The moving stem of a vacuum interrupter needs a bearing that keeps it straight within 0.3 degrees and stops it from turning under 20 Nm. Heights run inward from the cap's outer floor. The stem has a 22 mm journal with four keyways, 5 mm wide, whose floors are 9.1 mm from the axis; the bearing is fitted over its 18 mm stud. The cap's neck is 25.8 mm in bore to +3 mm, with its mouth at the floor rounded to a 2 mm radius, then a 28 mm bellows follows. A steel ring lies from -1.2 mm to 0, with a 24 mm bore and twelve notches out to 30.5 mm, and must be gripped. The recess is 4 mm deep. A stem collar, at +37 mm when closed, must be stopped after 7 mm. Temperatures run from -25 to +90 C. Make 20,000 a year.

PPS with 40% glass runs dry on nickel-plated copper and hardly swells in damp air, so the play can be small. The bush is moulded round the steel ring, and its plastic fills the notches.

The sleeve ends at +30 mm, where it stops the collar. With the 3 mm flange it guides over 33 mm. A bore of 22.08 mm lets the stem tilt 0.08 in 33, or 0.14 degrees, at 20 C. At -25 C the bore closes by about 0.03 mm, so the stem stays free. At +90 C it opens by about 0.05 mm, and the tilt is 0.13 in 33, or 0.23 degrees. The tolerances of bore and journal may together add 0.04 mm before the tilt reaches the 0.3 allowed. Glass-filled PBT expands nearly twice as much across the fibres. With a bore of 22.15 mm it can open by 0.11 mm at +90 C, and a tilt of 0.26 in 33, or 0.45 degrees, misses the 0.3; with 22.08 mm it still reaches 0.33 degrees, and all but grips the stem at -25 C.

Four keys, 4.85 mm wide, stand 9.18 mm from the axis and clear the stud. Their flanks total about 200 mm2, so 20 Nm presses them with about 10 MPa.

Outside, 25.6 mm centres the sleeve in the neck, and half a degree of draft releases it from the mould. The same draft in the bore would spoil the guiding, so bore and keys are moulded with stock and broached parallel.

The part in CadQuery (millimetres):

```python
"""Guide bush. Bore and keys are sized parallel; they keep the stem straight and stop it from twisting the bellows."""

from math import radians, tan
import cadquery as cq

SHEET_PLAY = 0.2
CAP_T = 1
BELLOWS_BORE = 28
JOURNAL_D, KEYS, KEYWAY_W, KEYWAY_DEPTH = 22, 4, 5, 1.9
NECK_D = BELLOWS_BORE - SHEET_PLAY
GUIDE_PLAY, KEY_PLAY, KEY_H = 0.08, 0.15, 2.5  # play at 20 C, for PPS with 40% glass
GUIDE_D, GUIDE_BORE = NECK_D - 2 * CAP_T - SHEET_PLAY, JOURNAL_D + GUIDE_PLAY
KEY_X, KEY_W = JOURNAL_D / 2 - KEYWAY_DEPTH + GUIDE_PLAY, KEYWAY_W - KEY_PLAY
GUIDE_L, GUIDE_FLANGE_D, GUIDE_FLANGE_T, GUIDE_DRAFT, GUIDE_ROOT = 30, 32, 3, 0.5, 1
RING_D, RING_BORE, RING_T = 39, 24, 1.2
NOTCHES, NOTCH_W, NOTCH_D = 12, 3, 30.5


def make_retaining_ring():
    """The guide is moulded into its notches; its bare face is bonded to the cap at whatever angle the keys give it."""
    return (
        cq.Workplane("XY")
        .circle(RING_D / 2)
        .circle(RING_BORE / 2)
        .extrude(-RING_T)
        .polarArray(RING_BORE / 2, 0, 360, NOTCHES)
        .slot2D(NOTCH_D - RING_BORE, NOTCH_W)
        .cutBlind(-RING_T)
    )


def sleeve(stock=0, draft=0):
    """Flanged sleeve with keys along its bore, which is moulded with stock and draft."""
    flange, outer = GUIDE_FLANGE_D / 2, GUIDE_D / 2
    bush = (
        cq.Workplane("XZ")
        .polyline([(0, -GUIDE_FLANGE_T), (flange, -GUIDE_FLANGE_T), (flange, 0), (outer + GUIDE_ROOT, 0), (outer, GUIDE_ROOT),
                   (outer - GUIDE_L * tan(radians(GUIDE_DRAFT)), GUIDE_L), (0, GUIDE_L)])
        .close()
        .revolve(360, (0, 0, 0), (0, 1, 0))
    )
    profile = (
        cq.Sketch()
        .circle(GUIDE_BORE / 2 - stock)
        .parray(KEY_X - stock + KEY_H / 2, 0, 360, KEYS)
        .rect(KEY_H, KEY_W + 2 * stock, mode="s")
        .reset()
    )
    bore = (
        cq.Workplane("XY", origin=(0, 0, -GUIDE_FLANGE_T))
        .placeSketch(profile)
        .extrude(GUIDE_FLANGE_T + GUIDE_L, taper=draft)
    )
    return bush.cut(bore)


result = sleeve().cut(make_retaining_ring())
```
